The rear foam float of an underwater vehicle has to stand clear of screw heads, 1.7 mm high, on the deck. It rests on six round spacers, 12 mm across and 2 mm high, which would dent bare foam. This part lies between foam and spacers. Lengths are from the float's outer end, widths from its centre line.

- Float underside: 198 × 120 mm, corners 19 mm, inner end hollowed to a 53 mm radius about the 219 mm point, the two tips beside the hollow rounded to 5 mm.
- M4 screws, each through a spacer: at 13 mm (46 mm either side) and 84 mm (16 mm either side).
- Two more spacers, bonded on, at 170 mm, 47 mm either side.
- Two M3 screw tips rise 2 mm above the deck at 118 mm, 52 mm either side, and must not touch.
- It sits high on a vehicle that needs its weight low.
- Wet, fresh and sea water; 100 a year.

Weight up here works against the vehicle's balance, so the sheet should be as thin as will still spread the spacers' load. In 1 mm 5052 the sole weighs about 57 g, and every further millimetre would add as much again.

It is a flat laser-cut blank, anodised black, with no bends. It covers the foam's whole underside and follows the hollow at the inner end, so the foam is backed everywhere between the six spacers. All four corners are rounded to 19 mm and the two tips beside the hollow to 5 mm, like the foam's. With 9 mm at the outer corners, a bare 1 mm edge would jut out 4 mm at each and could cut a hand, and unrounded tips would jut out 2 mm.

Four 4.5 mm holes pass the M4 screws. The spacers are as high as the M3 tips, which would just touch the sheet, so two 5 mm holes let them through. The remaining two spacers need no holes, since they are only bonded on.

The part in CadQuery (millimetres):

```python
"""Float sole."""

import cadquery as cq

M4_CLEAR = 4.5
TUBE_L = 300
COLLAR_T = 7
DOME_Y = 2
DOME_WALL = 4
CAP_RIM = 4
BOW_Y = DOME_Y + DOME_WALL  # outer face of the bow flange
TUBE_Y = BOW_Y + COLLAR_T
STERN_Y = TUBE_Y + TUBE_L + COLLAR_T  # outer face of the stern flange
CAP_Y = STERN_Y + CAP_RIM
REAR_SCREW = (52, CAP_Y + 13)
FLOAT_L = 198
FLOAT_W = 120
FLOAT_CORNER = 19
HOLLOW_R = 53
HOLLOW_AT = 219
HOLLOW_EDGE = 5
FLOAT_CORNERS, FLOAT_MIDDLE = [(s * 46, 13) for s in (-1, 1)], [(s * 16, 84) for s in (-1, 1)]
FLOAT_SCREWS = FLOAT_CORNERS + FLOAT_MIDDLE
REAR_FLOAT_Y = 455
SOLE_T = 1
REAR_SCREWS = [(s * REAR_SCREW[0], REAR_SCREW[1]) for s in (-1, 1)]

hollow = cq.Workplane("XY").center(0, HOLLOW_AT).circle(HOLLOW_R).extrude(SOLE_T)

sole = (
    cq.Workplane("XY")
    .box(FLOAT_W, FLOAT_L, SOLE_T, centered=(True, False, False))
    .edges("|Z")
    .fillet(FLOAT_CORNER)
    .cut(hollow)
    .edges("|Z")
    .edges(">Y")
    .fillet(HOLLOW_EDGE)  # the tips beside the hollow, flush with the foam's
)

sole = (
    sole.faces(">Z")
    .workplane(origin=(0, 0, SOLE_T))
    .pushPoints(FLOAT_SCREWS)
    .hole(M4_CLEAR)
    .faces(">Z")
    .workplane(origin=(0, 0, SOLE_T))
    .pushPoints([(x, REAR_FLOAT_Y - y) for x, y in REAR_SCREWS])  # room for the deck screws' tips
    .hole(2 * 2.5)
)

result = sole
```
